Cables leave the robot's column low on its left wall, seen from the front, and have to reach the fixed end of a drag chain further up. Design the closed way between them. Heights are from the floor.

The cables, of 18, 16, 10 and 4 mm, come through two 36 mm holes in the wall at 330 and 385 mm, 110 mm behind the column's axis. The chain's end piece is 95 mm wide. It mounts on a plane facing forward, 82 mm behind the axis, with its middle 70 mm out from the wall, by two M5 screws 36 mm apart at 1,455 mm. Its top is at 1,470 mm, and the three thick cables must turn over and enter it from above. The 4 mm lead leaves forward at 1,315 mm, 14 mm out from the wall.

Dusty hall, people working nearby, 60 a year.

A stock hollow section of 140 x 70 x 3 mm in S235 does this with one saw cut and a few holes. At 140 mm wide, its middle lies 70 mm from the column, in line with the chain, and its front face is the chain's mounting plane. It is welded to the column's wall, so it needs no screws there.

It runs from 270 to 1,720 mm above the floor. An open top would let falling dust in, so a stock 140 x 70 tube plug for a 3 mm wall is pressed in there after welding and painting. It reaches 18 mm down, and the window begins 30 mm down, so the two stay 12 mm apart. The bottom stays open, so that dust which enters by the window drops out. Two 36 mm holes in the side match the column's, so one long bush can line both walls. The cables leave by a window of 90 x 110 mm in the front, centred at 1,635 mm. That is 165 mm above the chain's end, which gives them height to turn over and come down into it. The window has 12 mm corner radii, left by the cutter.

A 3 mm wall is too thin for an M5 thread, so the chain's screws get 7 mm holes for rivet nuts. The switch lead has its own 10 mm hole.

The part in build123d (millimetres):

```python
"""Duct. The origin is the middle of its lower end, 270 mm above the floor; the column lies toward +x, and forward is -y."""

from types import SimpleNamespace as Sizes
from build123d import *

COLUMN = 300
FACE = COLUMN / 2
DUCT = Sizes(wide=140, deep=70, wall=3, r=6, long=1450, z=270, y=117, window_w=90, window_h=110, window_r=12, window_z=1635)
DUCT_X, DUCT_FRONT = -FACE - DUCT.wide / 2, DUCT.y - DUCT.deep / 2
HARNESS_Y, HARNESS_ZS, HARNESS_HOLE = 110, (330, 385), 36  # from the column into the duct
SWITCH_LEAD = Sizes(d=4, x=-164, z=1315, hole=10, clips=(0, -110))  # out of the duct's front, and clipped along the column's side behind the drag chain
DRAG = Sizes(pitch=70, high=68, wide=95, cheek=5, bar=24, bar_t=6, pin=20, radius=92, links=19, x=DUCT_X, fixed_z=1400, moving_z=1585, end=70)
RIVET_NUT = Sizes(hole=7, head=10, head_t=1, long=12, thread=5.5, neck=5.6)  # M5
DRAG_SCREWS, DRAG_SCREWS_UP = (-18, 18), 55  # in both end pieces: across, and above the pivot
UP = (0, 0, 1)
RIGHT = (1, 0, 0)
FRONT = (0, -1, 0)
BACK = (0, 1, 0)
HANGING = (Align.CENTER, Align.CENTER, Align.MAX)
CUT = Mode.SUBTRACT


def at(x=0, y=0, z=0, up=UP, along=None):
    """A place whose z axis points along up."""
    return Location(Plane((x, y, z), x_dir=along or (BACK if up[0] else RIGHT), z_dir=up))


def holes(d, depth, places):
    with Locations(*places):
        Cylinder(d / 2, depth, align=HANGING, mode=CUT)


IN_DUCT = Pos(DUCT_X, DUCT.y, DUCT.z)
DUCT_HOLES = [at(DUCT.wide / 2, HARNESS_Y - DUCT.y, z - DUCT.z, RIGHT) for z in HARNESS_ZS]
DUCT_SCREWS = [at(DRAG.x + x, DUCT_FRONT, DRAG.fixed_z + DRAG_SCREWS_UP, FRONT) for x in DRAG_SCREWS]
LEAD_HOLE = at(SWITCH_LEAD.x, DUCT_FRONT, SWITCH_LEAD.z, FRONT)

with BuildPart() as duct:
    with BuildSketch():
        RectangleRounded(DUCT.wide, DUCT.deep, DUCT.r)
        RectangleRounded(DUCT.wide - 2 * DUCT.wall, DUCT.deep - 2 * DUCT.wall, DUCT.r - DUCT.wall, mode=CUT)
    extrude(amount=DUCT.long)  # a stock tube plug shuts the top; the bottom stays open
    with BuildSketch(Plane.XZ.offset(DUCT.deep / 2)):  # the looms leave for the drag chain
        with Locations((DRAG.x - DUCT_X, DUCT.window_z - DUCT.z)):
            RectangleRounded(DUCT.window_w, DUCT.window_h, DUCT.window_r)
    extrude(amount=-DUCT.wall, mode=CUT)
    holes(HARNESS_HOLE, DUCT.wall, DUCT_HOLES)
    holes(RIVET_NUT.hole, DUCT.wall, [IN_DUCT.inverse() * place for place in DUCT_SCREWS])
    holes(SWITCH_LEAD.hole, DUCT.wall, [IN_DUCT.inverse() * LEAD_HOLE])

result = duct.part
```
